- Keeps cleaning water out of four holes in a patrol robot's plastic deck cover, under its laser scanner.
- Datum: the centre of the cover's round top. The top is flat to a radius of 66 mm, then rounds down with a 5 mm radius.
- The four holes are 12 mm wide, at (±42, ±42).
- Hexagonal posts, 10 mm across flats, rise through them and carry the scanner's plate, which is screwed down on them. The plate is 102 mm square with 9 mm corners, and its underside is 2 mm above the cover.
- The posts take the scanner's whole weight; this part takes none.
- The scanner's lead comes up through a 16 mm hole, 82 mm from the centre on +x. Keep clear of it.
- Splashes and daylight. 60 a year.

The posts and their screws fix the plate 2 mm above the cover, so the seal pushes on the plastic cover and has to be soft. I use closed-cell foam, 3 mm thick, squeezed by a third, in a grade that needs no more than 30 kPa for it. Over 10,000 mm² that is still 300 N, so the cover will give a little. The foam lets up as it does, and touches the flat until the cover has sunk 1 mm. It is laser-cut, which needs no die for 60 pieces.

The outline is 104 mm square with 10 mm corners, 1 mm past the plate all round, so the plate's whole edge lies on foam. It ends 22 mm short of the lead's hole. Nothing passes through the middle, so the sheet stays whole there.

Four 12 mm holes clear the posts, which measure 11.5 mm across their corners. Each has 4 mm of foam between it and the nearest sides. The tight spot is outward of each post, where only about 1 mm of flat cover is left. At the plate's corner the gap has grown to about 2.5 mm, and the 3 mm foam still touches both faces, as long as the cover sinks less than 0.5 mm. That is still to be measured on the first robot. If it sinks further, a 60 mm square window in the middle of the sheet takes off a third of the push.

The part in CadQuery (millimetres):

```python
"""Lidar gasket."""

import cadquery as cq

FOAM_T = 1.5
FOAM_GAP = 1
FOAM_FREE = FOAM_T / FOAM_GAP  # all foam is squeezed by a third
MOUND_TOP = 398
LIDAR_PLATE_Z = 400
LIDAR_PLATE = 102
LIDAR_POST_AT = 42
COVER_POST_HOLE = 12

LIDAR_GASKET_T = FOAM_FREE * (LIDAR_PLATE_Z - MOUND_TOP)

gasket = (
    cq.Workplane("XY")
    .rect(LIDAR_PLATE + 2, LIDAR_PLATE + 2)
    .extrude(LIDAR_GASKET_T)
    .edges("|Z")
    .fillet(10)
    .faces(">Z")
    .workplane(origin=(0, 0, LIDAR_GASKET_T))
    .rarray(2 * LIDAR_POST_AT, 2 * LIDAR_POST_AT, 2, 2)
    .hole(COVER_POST_HOLE)
)

result = gasket
```
